A blimp drone carries each tilting propeller on a small braced wing. This rib ties the wing's spars to the bearing tube near the tip and anchors a bracing stay. Datum: the tube's axis and its shoulder; x aft, y up, z outboard, in mm.

- Tube: 23.5 seat; the 25 shoulder at z 0 meets the rib's inboard face.
- At z 6, 5 mm spars cross at (−25, 0) and (15, ±18), and an 8 mm spar at (63, 0), which ends at about z 7.4. Per mm outboard, the pair moves 0.1 forward and 0.05 inward; the 8 mm spar moves 0.4 forward.
- Stay: a 3 mm thick tongue centred on (80, 0, 6), pin along y: a 2.9 × 9.5 thread-forming screw, put in from the +y side. It leaves aft, 25° or 57° inboard, and thickens to 8 mm at 9 mm from the pin. Load 60 N, push or pull.
- A tip cap, 89 long and 40 high, covers the outboard face.
- Outdoors, in sun. 48 a year.

Four spars, a tube and a stay meet here at odd angles, so I print the rib in ASA, which stands sunlight and lets the slanted holes come free. It is 12 mm thick and printed flat.

The outline follows the cap, with a boss of 5 mm radius round each thin spar. At mid-thickness that leaves 2.35 mm of wall outside a seat with 0.15 mm of glue all round. A window behind the tube saves weight and leaves a 5 mm rim.

The stay's lug is a 10 mm thick block at the tail. Its upper face lies at y −1.5, so the tongue sits centred on the tail spar's height. The lug ends 5 mm past the pin, short of where the stay thickens. At the tail boss the steeper stay bends it by 50 N × 8 mm over 240 mm³ and, since the tongue lies 6.5 mm beside the lug's middle, by 32 N × 6.5 mm over 200 mm³. That is about 3 MPa in all, along the printed layers. The 50 N also twists the lug, by 50 N × 6.5 mm over 263 mm³, and shears its 120 mm², at mid-thickness by 1.5 times the mean: 1.2 and 0.6 MPa, between the layers. Printed ASA bears both several times over.

CAD program (CadQuery, mm):

```python
"""Tip rib. The origin is on the tube's axis at mid-thickness, 6 mm outboard of the tube's shoulder.
The functions' z counts from the propeller's axis, where the rib's middle lies at -82."""

import cadquery as cq

TIP_RIB = -82
THICK_RIB = 12
RIB_RIM = 5
NOSE, TAIL_R = -23, 5
TIP_HALF, TIP_CROWN, TIP_TAIL = 20, 15, 63  # the section at the tip rib
HALF_TAPER, CROWN_SWEEP, TAIL_SWEEP = 0.05, 0.1, 0.4  # and its growth toward the root
SPAR_D = 5
TAIL_SPAR_D = 8
SPAR_SINK = 2
SPAR_BOSS = 5
GLUE = 0.15
TIP_BAYS = ((23, 48),)
TAIL_BOSS = (18, 13)
SPAR_LEAD = 0.6
PILOT = 2.3
STAY_EYE = 80
END_TONGUE = 3
LUG, LUG_R = 10, 5
TUBE_SEAT = 23.5


def section(z):
    """Half thickness, place of the crown and place of the tail spar at z."""
    inboard = TIP_RIB - z
    return TIP_HALF + HALF_TAPER * inboard, TIP_CROWN + CROWN_SWEEP * inboard, TIP_TAIL + TAIL_SWEEP * inboard


def spar_points(z):
    """Nose, top, bottom and tail spar at z."""
    half, crown, tail = section(z)
    return [
        cq.Vector(NOSE - SPAR_SINK, 0, z),
        cq.Vector(crown, half - SPAR_SINK, z),
        cq.Vector(crown, SPAR_SINK - half, z),
        cq.Vector(tail, 0, z),
    ]


def aerofoil(z, inset=0):
    half, crown, tail = section(z)
    half, tip = half - inset, max(TAIL_R - inset, 1)
    tail -= 3 * max(inset + 1 - TAIL_R, 0)
    return (
        cq.Workplane("XY")
        .moveTo(crown, half)
        .ellipseArc(crown - NOSE - inset, half, 90, 270)
        .tangentArcPoint((tail, -tip), relative=False)
        .tangentArcPoint((tail, tip), relative=False)
        .tangentArcPoint((crown, half), relative=False)
        .close()
        .extrude(THICK_RIB / 2, both=True)
    )


def rib_outline(z):
    """The aerofoil with a boss round each spar."""
    *small, tail = spar_points(z)
    outline = aerofoil(z)
    for p in small:
        outline = outline.union(cq.Workplane("XY").center(p.x, p.y).circle(SPAR_BOSS).extrude(THICK_RIB / 2, both=True))
    return outline.union(cq.Workplane("XY").center(tail.x, 0).slot2D(*TAIL_BOSS).extrude(THICK_RIB / 2, both=True))


def spar_holes(z, face):
    """The spars' seats through a piece whose origin lies at z, led in from its inboard face."""
    holes = []
    for a, b, d in zip(spar_points(z + face), spar_points(z + face + 1), (SPAR_D, SPAR_D, SPAR_D, TAIL_SPAR_D)):
        r = d / 2 + GLUE
        axis = (b - a).normalized()
        seat = a - cq.Vector(0, 0, z)
        hole = cq.Workplane(cq.Plane(origin=seat, normal=axis)).circle(r).extrude(25, both=True)
        lead = cq.Solid.makeCone(r + 2 * SPAR_LEAD, r, 2 * SPAR_LEAD, seat - axis * SPAR_LEAD, axis)
        holes.append(hole.union(cq.Workplane(obj=lead)))
    return holes


z = TIP_RIB
foot = 20

# the stay's lug, beside its eye
lug = (
    cq.Workplane("XY")
    .moveTo(STAY_EYE - foot, -END_TONGUE / 2 - LUG)
    .lineTo(STAY_EYE + LUG_R, -END_TONGUE / 2 - LUG)
    .lineTo(STAY_EYE + LUG_R, -END_TONGUE / 2)
    .lineTo(STAY_EYE - foot, -END_TONGUE / 2)
    .close()
    .extrude(THICK_RIB / 2, both=True)
)
tube = cq.Workplane("XY").circle(TUBE_SEAT / 2 + GLUE).extrude(THICK_RIB, both=True)
rib = rib_outline(z).union(lug).cut(tube)

for start, end in TIP_BAYS:
    window = (
        cq.Workplane("XY")
        .center((start + end) / 2, 0)
        .rect(end - start, 100)
        .extrude(THICK_RIB / 2, both=True)
        .intersect(aerofoil(z, RIB_RIM))
        .edges("|Z")
        .fillet(2)
    )
    rib = rib.cut(window)

rib = (
    rib.edges("%CIRCLE")
    .filter(lambda e: abs(e.radius() - TUBE_SEAT / 2 - GLUE) < 0.01)
    .chamfer(0.3)
)

pilot = cq.Workplane("XZ", origin=(STAY_EYE, 0, 0)).circle(PILOT / 2).extrude(LUG + END_TONGUE)
rib = rib.cut(pilot)

for hole in spar_holes(z, -THICK_RIB / 2):
    rib = rib.cut(hole)

result = rib
```
